We need the piece that closes the motor guard on a CNC rotary table. The guard is a mild steel channel, 1.5 mm thick, open at its front and outer end. Your part closes both and keeps chips, flood coolant and fingers off a 230 V servo.

Datum: the gear case's flat outer face, at the inner face of the channel's back wall, level with the inner face of its top flange.

- Channel flanges: inner faces at 0 and 131.5 mm down. They end 99.5 mm forward and 137.5 mm out.
- Channel bends: 1.5 mm inside radius, along both edges of the back wall.
- Gear case: its face is at 0 out, and your front wall meets it there.
- Motor: 10.75 to 90.75 mm forward, reaching 130 mm out. Stay 5 mm clear.
- Sight glass: starts 111.5 mm forward and must stay visible.

The channel carries the only earth stud, so your part must be bonded to it. The two come off together for service. No drive load reaches it. Quantity: 300 a year.

Two open sides meet at one corner, so a single bent sheet closes both and saves a welded seam there. It is 1.5 mm DC01, laser-cut, bent once to a 1.5 mm inside radius and welded into the channel. The weld also joins it to the channel's earth stud, so it needs no stud of its own.

- **Height, 131.5 mm:** this fills the space between the flanges, so the seams have no wide gap to bridge.
- **Legs, 99.5 and 137.5 mm outside:** both walls finish flush with the channel's edges, where the seams can be welded from outside. The long leg stops at the gear case's face.
- **Clearance:** the front wall passes 7.25 mm from the motor and 12 mm from the sight glass. The end wall stands 6 mm beyond the motor.
- **Two 1.5 mm corner chamfers:** square corners would strike the channel's inside bends before the end wall reached the back. The weld fills the gap of about 0.4 mm that they leave.

The model, in OpenSCAD:

```openscad
// Guard end. x runs back, y up and z out; the brief's datum lies at [125, 73, 162].

$fn = 96;

WIDTH = 244;
DEPTH = 205;
SIDE = WIDTH / 2;
WORM_X = -80;
CASE_T = 40;
CASE_U = [-56, DEPTH + WORM_X];
CASE_V = [-58, 73];
MOTOR_Y = SIDE + CASE_T;
MOTOR_L = 130;
SHEET = 1.5;
GUARD_U = 27;
GUARD_Y = [MOTOR_Y - 14, MOTOR_Y + MOTOR_L + 6];
GUARD_V = [CASE_V[0] - 0.5, CASE_V[1]];
eps = 0.01;

// Rounded square that runs back and inward from the guard's outer front corner; grow shifts that corner forward and out, and adds to its radius
module outline(grow) {
    r = SHEET + grow;
    translate([GUARD_U - grow, GUARD_Y[1] + grow - DEPTH])
        offset(r) offset(delta = -r) square(DEPTH);
}

module angle() {
    intersection() {
        difference() {
            outline(SHEET);
            outline(0);
        }
        translate([CASE_U[1] - DEPTH, MOTOR_Y]) square(DEPTH);
    }
}

// Chamfer of a corner at the origin, with the part towards -x and +y
module corner_cut() {
    translate([0, 0, GUARD_Y[1] - 1])
        linear_extrude(SHEET + 2)
            polygon([[-SHEET - eps, -eps], [eps, -eps], [eps, SHEET + eps]]);
}

difference() {
    translate([0, GUARD_V[1], 0])
        rotate([90, 0, 0])
            linear_extrude(GUARD_V[1] - GUARD_V[0]) angle();
    translate([CASE_U[1], GUARD_V[0], 0]) corner_cut();
    translate([CASE_U[1], GUARD_V[1], 0]) mirror([0, 1, 0]) corner_cut();
}
```
